Closes the top of an earthed chassis holding mains parts. Datum: top of the chassis flanges, case centre; y rearward, z up, mm.

- Chassis: 282.5 wide, M3 threads at x ±135.25, y −43.5, 14.5, 72.5, and at x ±38, ±114, y −91.75.
- Front panel's inner face: y −97.75.
- Rear panel's inner face: y 98.5, top edge z 10.2; M3 screws enter at x −30.75, 30.75, 92.25, z 6. A 13 mm half-round notch in its top edge at x 120 must be shut.
- Mains inlet: plastic body up to z −0.5, x −128 to −72, forward to y 66. An M3 screw above it, at x −100, z 5.7, reaches y 95.
- Plastic posts, 11.7 across, at (±123,−70) and (±123,50).
- Cover ribs end at z 1.7 and press down with up to 150 N; the cover's roof is at z 10.7.
- The inlet's live tabs, y 58 to 66, lie 12 mm below; elsewhere, away from the edges, 20 mm is free.
- It must conduct to earth. 3,000 a year.

Two jobs set the shape: carrying the ribs' 150 N, and closing the rear edge. A flat 1.2 mm DC01 sheet leaves 0.5 mm under the ribs. Supported over about 196 mm it sags some 2.6 mm under a central load, which the room below allows. Over the inlet it will come to rest on the plastic body.

The rear edge folds up into a 10 mm lip across the full width. It lies against the rear panel, covers the notch and carries three tapped collars. Sheet and collar together give 2.3 mm of M3 thread.

A cut 12 mm wide and 5 mm deep lets the inlet's upper screw through, and the inlet's body stands right below it. The 14 mm post holes leave about 1.2 mm all round, and 4 mm screw holes take up the folding tolerance of the flanges.

It is turret punched, folded once and zinc plated, so the screws earth it.

CAD program (FreeCAD, mm):

```python
"""Screen lid."""

import FreeCAD as App
import Part
from FreeCAD import Vector

CASE_D = 220
CASE_H = 88
COVER_H = 12
WALL = 2.5
RECESS = 10
SHEET_PLAY = 0.5
FOOT_H = 3.5
POSTS = [(x, y) for x in (-123, 123) for y in (-70, 50)]  # the cover's screws go up inside them
RIB_PITCH = 29
BASE_H = CASE_H - COVER_H
PANEL_Y = CASE_D / 2 - RECESS
FLOOR_Z = FOOT_H + WALL
SEAM_Z = FOOT_H + BASE_H
M3_LOOSE = 4
COLLAR_H, COLLAR_IN = 1.1, 6  # M3 collars drawn from the sheet, and how far they lie from the outside of a bend
PANEL_W = 282.5
REAR_T = 1.5
FRONT_T = 2
OVERLAY_T = 0.25
REAR_Y, FRONT_Y = PANEL_Y - REAR_T, -PANEL_Y + OVERLAY_T + FRONT_T  # their inner faces
SHEET = 1.2
BEND_R = 1
FLANGE = 10
LID_Z = SEAM_Z - SHEET  # just above the inlet
LID_NOTCH_W, LID_NOTCH_D = 12, 5  # passes the inlet's upper screw; the inlet's body shuts it
SCREW_PITCH, SCREW_X = 61.5, PANEL_W / 2 - COLLAR_IN
LOW_SCREWS = [((k - 1.5) * SCREW_PITCH, FLOOR_Z + COLLAR_IN) for k in range(4)]
TOP_SCREWS = [(x, LID_Z + COLLAR_IN) for x, _ in LOW_SCREWS[1:]]
LID_SIDE_SCREWS = [(x, k * RIB_PITCH) for x in (-SCREW_X, SCREW_X) for k in (-1.5, 0.5, 2.5)]  # between the cover's ribs
LID_FRONT_SCREWS = [(x, FRONT_Y + COLLAR_IN) for x in (-114, -38, 38, 114)]
LID_POST_HOLE = 14
INLET_X = -100


def folded(start, corner, end):
    """Section of bent sheet, given by its outside corners, anticlockwise."""
    u = (start - corner).normalize()
    v = (end - corner).normalize()
    outer_r = BEND_R + SHEET
    centre = corner + (u + v) * outer_r
    to_corner = (u + v).normalize() * -1
    a, b = centre - v * outer_r, centre - u * outer_r
    c, d = centre - u * BEND_R, centre - v * BEND_R
    end_in, start_in = end + u * SHEET, start + v * SHEET
    return Part.Face(Part.Wire([
        Part.LineSegment(start, a).toShape(),
        Part.Arc(a, centre + to_corner * outer_r, b).toShape(),
        Part.LineSegment(b, end).toShape(),
        Part.LineSegment(end, end_in).toShape(),
        Part.LineSegment(end_in, c).toShape(),
        Part.Arc(c, centre + to_corner * BEND_R, d).toShape(),
        Part.LineSegment(d, start_in).toShape(),
        Part.LineSegment(start_in, start).toShape(),
    ]))


def tapped_collars(sheet, places, thickness=SHEET):
    """Draws an M3 collar up from the sheet's face at each place."""
    up = Vector(0, -1, 0)
    collars = [Part.makeCylinder((3 + thickness) / 2, COLLAR_H, p, up) for p in places]
    bores = [Part.makeCylinder(3 / 2, 2 * thickness, p - up * thickness, up) for p in places]
    return sheet.fuse(collars).cut(bores)


x0 = -PANEL_W / 2
section = folded(
    Vector(x0, FRONT_Y + SHEET_PLAY, 0), Vector(x0, REAR_Y, 0), Vector(x0, REAR_Y, FLANGE)
)  # the lip shuts the rear panel's upper notch
lid = section.extrude(Vector(PANEL_W, 0, 0))

cuts = [Part.makeBox(LID_NOTCH_W, 2 * LID_NOTCH_D, FLANGE,
                     Vector(INLET_X - LID_NOTCH_W / 2, REAR_Y - LID_NOTCH_D, 0))]
for x, y in POSTS:
    cuts.append(Part.makeCylinder(LID_POST_HOLE / 2, 3 * SHEET, Vector(x, y, -SHEET)))
for x, y in LID_SIDE_SCREWS + LID_FRONT_SCREWS:
    cuts.append(Part.makeCylinder(M3_LOOSE / 2, 3 * SHEET, Vector(x, y, -SHEET)))
lid = lid.cut(cuts)

lid = tapped_collars(lid, [Vector(x, REAR_Y - SHEET, z - LID_Z) for x, z in TOP_SCREWS])

result = lid.removeSplitter()
Part.show(result)
```
